A 16 kg air cleaner sits on a steel shelf that overhangs from an engine running at 1,500 rpm, and a pair of stiffeners is wanted in the corner between the shelf's underside and its upright. The shelf is 6 mm thick, 340 mm wide and reaches 384 mm from the upright, with an inside bend radius of 8 mm and the cleaner's weight about 160 mm out. Measured down from the shelf's underside, 10 mm in from either side edge, the alternator's housing comes no nearer than 82 mm by the upright, and its flange no nearer than 44 mm between 169 and 209 mm out; both are fixed to the same engine, and 300 sets a year take 600 stiffeners.

Vibration matters here more than weight. The bare shelf has a stiffness of 3 x 206,000 x 6,120 / 160³ = 923 N/mm, so with 16 kg on it it would swing at √(923,000 / 16) / 2π = 38 Hz, and slower still because the upright bends too. The engine turns at 25 Hz, which is too close.

Each gusset is a flat web of 6 mm S235, laser-cut, welded under the shelf and painted with it. At the upright it is 62 mm deep. There the two webs alone have 2 x 6 x 62³ / 12 = 238,000 mm⁴, 39 times the shelf's own 6,120.

The webs alone don't cure the vibration. The upright runs 103 mm down from the shelf's underside to its foot on the engine, so 41 mm of bare 6 mm plate is left below them, with a stiffness of 206,000 x 6,120 / 41 = 30.7 million N·mm per radian. The cleaner's centre is 160 mm out and 310 mm above that strip, and rocks on it at √(30,700 / (16 x (0.16² + 0.31²))) / 2π = 20 Hz at most, still too close to 25 Hz. So the bracket needs a second hold, and mustn't run without it. It is asked of the bracket's designer and the alternator's: a 6 mm plate across from web to web, 163 to 169 mm out, welded to both and to the shelf. It is 314 mm wide and about 60 mm deep, arched over the housing, and slotted from below for the two upper M12 bolts of the alternator's flange, which clamp it there and grow from 40 to 45 mm long. Their centres lie 48.5 mm below the shelf's underside, 95 mm to either side of the crank's axis.

With the plate, the cleaner stands almost over the second hold and can rock only by lifting the upright against its foot, whose bolts are 60 mm away. With 200 mm of the foot's width at work, that takes 3 x 206,000 x 3,600 / 60³ = 10,300 N/mm, or 10,300 x 166² = 284 million N·mm per radian about the plate. Half of that is allowed for the bending of the shelf. The cleaner's centre is 275 mm above the plate's bolts and its own radius of gyration about 150 mm, so it rocks at √(142,000 / (16 x (0.275² + 0.15²))) / 2π = 48 Hz, nearly twice the engine's 25 Hz. That is close to 50 Hz, twice the engine's speed, but there a straight six is balanced in itself. Its six cylinders fire at 75 Hz, so the first bracket is tapped with its cleaner on, to see that it rings clear of that too.

The alternator sets the lower edge. Full depth would strike the flange, so the web tapers to 26 mm at 160 mm out and then runs on to the tip, 370 mm out. It clears housing and flange by about 19 mm. Beside the plate, the taper leaves over 50 mm between web and housing, through which a spanner reaches the plate's bolts.

A 10 mm chamfer in the corner passes the shelf's bend. The tip is left 10 mm high, as a feather edge would burn away in welding.

The part in build123d (millimetres):

```python
"""Cleaner gusset."""

from build123d import *

X = Vector(1, 0, 0)
Y = Vector(0, 1, 0)
SAE_X = -770
CLEANER_X = -945


def size(span):
    return span[1] - span[0]


def about(width, centre=0):
    return centre - width / 2, centre + width / 2


def across(way, level):
    """The sketch plane square to X (y, z), Y (x, z) or Z (x, y)."""
    return Plane.YZ.offset(level) if way == X else Plane.XZ.offset(-level) if way == Y else Plane.XY.offset(level)


def prism(points, way, span, r=0, mode=Mode.ADD):
    with BuildSketch(across(way, min(span))) as outline:
        Polygon(*points, align=None)
        if r:
            fillet(outline.vertices(), r)
    extrude(outline.sketch, abs(size(span)), dir=way, mode=mode)


SHELF_XS = (-190, SAE_X + 25 - CLEANER_X)
SHELF_T = 6

tip = 20 - size(SHELF_XS)
with BuildPart() as gusset:  # from the bracket's inside corner, over the alternator's flange
    prism([(tip, 0), (-10, 0), (0, -10), (0, -62), (-50, -62), (-160, -26), (tip, -10)], Y, about(SHELF_T))

result = gusset.part
```
